The curved beam of an X-ray C-arm slides through a carrier, with all radii taken from the centre of its arc and its ends at 66° above and 78° below the level. On each flank 40 mm rollers run between two flat steel tracks 8 mm thick, at mid radii of 947 mm (10 mm wide) and 1,003 mm (15 mm wide), both starting 80 mm from the mid-plane; the carrier's plates stand 100 mm from it, the floor lies 1,060 mm from the centre, and 800 mm inside must stay free. A 50 mm bundle of cables runs along the beam and leaves inward at 66° below the level, two 30 mm toothed belts of 8 mm pitch lie on the outside and pull with 1.5 kN, and at full tilt 101° of arc stands free with 65 kg of tube at its end, which may sag by 2 mm; 300 are needed a year. Each end carries a cast bracket on four M10 screws, at radii of 940 and 1,004 mm and 62 mm from the mid-plane, and two 6 mm dowels, at 934 mm and 82 mm. Between the tracks a stop block near each end takes two M8 screws, each belt's clamp near the upper end takes two M6, and a bar for the tube's covers, on the inside at 58° below the level, takes two M5.

Stiffness, a cable duct and four track seats in one constant section point to an extrusion. 6063 is rolled to its arc while soft, then aged to T6.

- The section is 190 mm wide and 95 mm deep, from radius 925 to 1,020 mm, with 9 mm inner and outer walls. At full tilt the tube end sags 640 x 975³ x 1.48 / (69,000 x 9.0 x 10⁶) = 1.4 mm under the tube. The beam's own weight, 21 kg or 210 N a metre with its tracks, adds 0.21 x 975⁴ x 0.99 / (69,000 x 9.0 x 10⁶) = 0.3 mm, which makes 1.7 mm of the 2 mm allowed.
- The hollow is eight-sided. Its cut corners leave solid metal for four M10 threads at each end.
- Each flank has a channel 54 mm wide and 22 mm deep for the rollers.
- Rolling can't hold a track's accuracy, so the seats and both end faces are milled afterwards.
- A 76 mm hole lets the cables out.
- Eight grooves across each belt's lane anchor its teeth near the upper end.

Powder coating leaves the seats bare.

CAD program (CadQuery, mm):

```python
"""C profile."""

from math import ceil, cos, degrees, radians, sin

import cadquery as cq

FAR = (0, 1, 0)
SIDES = (-1, 1)  # near, far
THREADS = {5: (0.8, 4.2), 6: (1, 5), 10: (1.5, 8.5)}  # pitch and pilot, ISO 261


def orbit(r, angle, along=0):
    """x and z about the isocentre: the angle rises from the carrier's axis, and along runs up the tangent."""
    c, s = cos(radians(angle)), sin(radians(angle))
    return -r * c + along * s, r * s + along * c


def on_orbit(r, angle, y, along=0):
    x, z = orbit(r, angle, along)
    return x, y, z


def grid(xs, ys):
    return [(x, y) for x in xs for y in ys]


def both(half):
    return -half, half


BELT_PITCH = 8
C_INNER, C_OUTER, C_HALF, C_TOP, C_BOTTOM = 925, 1020, 95, 66, -78
C_MIDDLE, CHANNEL_HALF, CHANNEL_FLOOR = 975, 27, 73
WIRE_T = 8
WIRE_Y = 80
WIRE_OFFSET = 28
INNER_WIRE = 10
LIP_RELIEF = 1  # the outer wire stands proud of the painted lip beside it
GROOVE_FLOOR, GROOVE = WIRE_OFFSET + WIRE_T / 2, (WIRE_Y - 0.2, WIRE_Y + INNER_WIRE + 0.2)


def c_section():
    side = [
        (C_INNER, C_HALF - 3), (C_INNER + 3, C_HALF), (C_MIDDLE - CHANNEL_HALF, C_HALF),
        (C_MIDDLE - CHANNEL_HALF, GROOVE[1]), (C_MIDDLE - GROOVE_FLOOR, GROOVE[1]),
        (C_MIDDLE - GROOVE_FLOOR, GROOVE[0]), (C_MIDDLE - CHANNEL_HALF, GROOVE[0]),
        (C_MIDDLE - CHANNEL_HALF, CHANNEL_FLOOR), (C_MIDDLE + CHANNEL_HALF, CHANNEL_FLOOR),
        (C_MIDDLE + CHANNEL_HALF, WIRE_Y), (C_MIDDLE + GROOVE_FLOOR, WIRE_Y),
        (C_MIDDLE + GROOVE_FLOOR, C_HALF - LIP_RELIEF), (C_OUTER, C_HALF - LIP_RELIEF),
    ]
    return side + [(r, -y) for r, y in reversed(side)]


C_HOLLOW = [(934, 40), (959, 65), (986, 65), (1011, 40), (1011, -40), (986, -65), (959, -65), (934, -40)]
C_OUTLET = 76
C_PORT_ANGLE = -66
BUFFER_LENGTH = 18
STOP_BLOCK_LENGTH = 25
BUFFER_FACES = ((60.5, 1), (-75.3, -1))
C_ENDS = [
    cq.Plane(on_orbit(C_MIDDLE, angle, 0), on_orbit(1, angle, 0), on_orbit(way, angle + 90, 0))
    for angle, way in ((C_TOP, 1), (C_BOTTOM, -1))
]
# Screws: thread, length, grip (what they clamp) and places
C_END_SCREWS = (10, 40, 18, grid((-35, 29), both(62)))
C_END_DOWEL_D, C_END_DOWEL_LENGTH, C_END_DOWELS = 6, 16, grid([-41], both(82))
STOP_BLOCKS = [
    cq.Plane(
        on_orbit(C_MIDDLE, angle, side * CHANNEL_FLOOR, way * (BUFFER_LENGTH + STOP_BLOCK_LENGTH / 2)),
        on_orbit(1, angle, 0),
        (0, side, 0),
    )
    for side in SIDES
    for angle, way in BUFFER_FACES
]
BUFFER_SCREW_D, BUFFER_SCREWS = 8, grid(both(10), [0])
ORBIT_BELT_WIDTH = 30
ORBIT_BELT_Y = C_HALF - LIP_RELIEF - ORBIT_BELT_WIDTH / 2
CLAMP_T, CLAMP_TEETH, CLAMP_ANGLE = 10, 8, 62.8  # each clamp holds eight of the belt's teeth down in grooves
TOOTH_GROOVE = 6
TOOTH_STEPS = [(k - (CLAMP_TEETH - 1) / 2) * BELT_PITCH for k in range(CLAMP_TEETH)]
CLAMPED_TEETH = [orbit(C_OUTER, CLAMP_ANGLE + degrees(step / C_OUTER)) for step in TOOTH_STEPS]
CLAMPS = [  # x points to the middle of the C
    cq.Plane(on_orbit(C_OUTER, CLAMP_ANGLE, side * ORBIT_BELT_Y), (0, -side, 0), on_orbit(1, CLAMP_ANGLE, 0))
    for side in SIDES
]
CLAMP_SCREWS = (6, 20, CLAMP_T, grid([ORBIT_BELT_WIDTH / 2 + 8], both(14)))
WEDGE_BAR = (20, 30)
WEDGE_BAR_AT = cq.Plane(on_orbit(C_INNER - 0.06, -58, 0), FAR, on_orbit(-1, -58, 0))
WEDGE_BAR_SCREWS = (5, 40, WEDGE_BAR[1], grid(both(62), [0]))


def discs(plane, points, d, z0, z1):
    return cq.Workplane(plane).workplane(offset=z0).pushPoints(points).circle(d / 2).extrude(z1 - z0)


def tap(body, plane, screws):
    """Tapped holes: blind, with the tap drill running on."""
    d, length, grip, points = screws
    pitch, pilot = THREADS[d]
    depth = ceil(length - grip + 1.5 * pitch)
    body = body.cut(discs(plane, points, d, 0.5, -depth))
    return body.cut(discs(plane, points, pilot, 0.5, -depth - 2 * pitch))


def radial(angle):
    """The plane of radius and y at an angle on the C."""
    return cq.Plane((0, 0, 0), on_orbit(1, angle, 0), on_orbit(-1, angle + 90, 0))


profile = (
    cq.Workplane(radial(C_BOTTOM))
    .polyline(c_section()).close()
    .polyline(C_HOLLOW).close()
    .revolve(C_TOP - C_BOTTOM, (0, 0, 0), (0, 1, 0))
)

outlet = cq.Plane(on_orbit(C_INNER, C_PORT_ANGLE, 0), FAR, on_orbit(1, C_PORT_ANGLE, 0))
profile = profile.cut(discs(outlet, [(0, 0)], C_OUTLET, -2, 14))

for end in C_ENDS:
    profile = tap(profile, end, C_END_SCREWS)

# Tapped through the 10 mm wall
for block in STOP_BLOCKS:
    profile = profile.cut(discs(block, BUFFER_SCREWS, BUFFER_SCREW_D, 0.5, -10.5))

# The dowels' holes, to one depth on both sides of the joint
dowel_depth = C_END_DOWEL_LENGTH / 2 + 2
for end in C_ENDS:
    profile = profile.cut(discs(end, C_END_DOWELS, C_END_DOWEL_D, dowel_depth, -dowel_depth))

for side in SIDES:
    tooth_grooves = (
        cq.Workplane("XZ")
        .workplane(offset=-side * (ORBIT_BELT_Y - ORBIT_BELT_WIDTH / 2))
        .pushPoints(CLAMPED_TEETH)
        .circle(TOOTH_GROOVE / 2)
        .extrude(-side * C_HALF)
    )
    profile = profile.cut(tooth_grooves)

for clamp in CLAMPS:
    profile = tap(profile, clamp, CLAMP_SCREWS)
profile = tap(profile, WEDGE_BAR_AT, WEDGE_BAR_SCREWS)

result = profile
```
